Needed: the floor of an outdoor capacitor cabinet, with the lower rail of its door frame. Sizes count from the middle of the body's lower front edge.

- It closes a shell 697 mm wide inside, whose back wall's inner face is at 398.5 mm. The shell's rear corners have an inside radius of 1.5 mm.
- The side frames are 35 mm wide and end in 45° mitres. The door opening starts 35 mm up.
- The door's gasket has its face 11 mm ahead of the frame; an edge must sink 4 mm into it.
- Cable glands: M40 at x = -255 and M20 at x = -165, both 360 mm back.
- Cooling air enters through two screens of 200 × 90 mm, slit over 175 × 67 mm, centred at x = ±110, 230 mm back.
- No equipment stands on it. A clip above takes the feeder's 200 N pull.
- IP44, -25 to 45 °C, never repainted; 200 a year.

Floor, front rail and sealing lip are one sheet, so the cabinet's lower front edge is a bend and has no seam to leak. The sheet is 1.5 mm stainless 304, laser-cut and bent twice. With so many cut edges outdoors, a painted steel would start to rust there.

The rail rises 35 mm to the opening, and its lip stands 15 mm forward: 11 mm to reach the gasket and 4 mm to sink into it. The rail's ends are mitred to meet the side frames. The deck is 696.8 mm wide, which leaves a 0.1 mm root gap at each wall for the weld. Its rear corners are rounded to 1.5 mm to follow the shell's bends.

Two air openings of 180 × 70 mm leave each screen a 10 mm landing all round, and still clear all its slits. The gland holes are 40.3 and 20.3 mm, 0.3 mm over the threads, so that the glands drop in and their seals still cover the gap.

The model, in OpenSCAD:

```openscad
// Body floor.

$fn = 96;

SKIN = 1.5;
SEAM = 0.1; // root gap; the floor's seams and the gaps at the ends of its bends are welded tight and ground, but drawn open
BODY_W = 700;
BODY_D = 400;
FRAME = 35;
LIP = 15;
WALL_X = BODY_W / 2 - SKIN;
VENT_W = 180;
VENT_D = 70;
VENT_X = 110;
VENT_Y = 230;
SUPPLY_GLAND = [-255, 360];
SIGNAL_GLAND = [-165, 360];
SIDES = [-1, 1];
eps = 0.01;

function arc(centre, r, from, to, steps = 24) =
    [for (i = [0:steps]) let (a = from + (to - from) * i / steps) centre + r * [cos(a), sin(a)]];

// Section of the folded front rail; inside bend radius t.
module folded(t) {
    top = [-t, FRAME - 2 * t];
    bottom = [2 * t, 2 * t];
    polygon(concat(
        [[-LIP, FRAME - t]],
        arc(top, t, 90, 0),
        arc(bottom, 2 * t, 180, 270),
        [[FRAME, 0], [FRAME, t]],
        arc(bottom, t, 270, 180),
        arc(top, 2 * t, 0, 90),
        [[-LIP, FRAME]]
    ));
}

// Deck with its air openings, and the lower rail of the front frame.
module end_plate() {
    x = BODY_W / 2 - SEAM;
    bend = 2 * SKIN;
    deck_x = WALL_X - SEAM;
    deck_front = bend + SKIN;
    deck_back = deck_front + BODY_D - 2 * bend - SEAM;

    difference() {
        union() {
            difference() {
                rotate([90, 0, 90])
                    linear_extrude(2 * (x - bend), center = true)
                        folded(SKIN);
                // mitred ends of the rail
                for (side = SIDES)
                    mirror([side < 0 ? 1 : 0, 0, 0])
                        translate([0, bend, 0])
                            rotate([90, 0, 0])
                                linear_extrude(LIP + bend + eps)
                                    polygon([
                                        [x - bend + eps, bend - eps],
                                        [x - bend + eps, FRAME + eps],
                                        [x - FRAME, FRAME + eps],
                                        [x - FRAME, FRAME - bend],
                                        [x - FRAME + bend, FRAME - bend]
                                    ]);
            }
            // deck
            linear_extrude(SKIN)
                hull() {
                    translate([-deck_x, deck_front])
                        square([2 * deck_x, SKIN]);
                    for (side = SIDES)
                        translate([side * (deck_x - SKIN), deck_back - SKIN])
                            circle(SKIN);
                }
        }
        // air passes here
        for (side = SIDES)
            translate([side * VENT_X, VENT_Y, -eps])
                linear_extrude(SKIN + 2 * eps)
                    offset(r = 3)
                        square([VENT_W - 6, VENT_D - 6], center = true);
    }
}

difference() {
    end_plate();
    // gland holes M40 and M20
    for (gland = [[40, SUPPLY_GLAND], [20, SIGNAL_GLAND]])
        translate([gland[1].x, gland[1].y, -eps])
            cylinder(h = SKIN + 2 * eps, r = (gland[0] + 0.3) / 2);
}
```
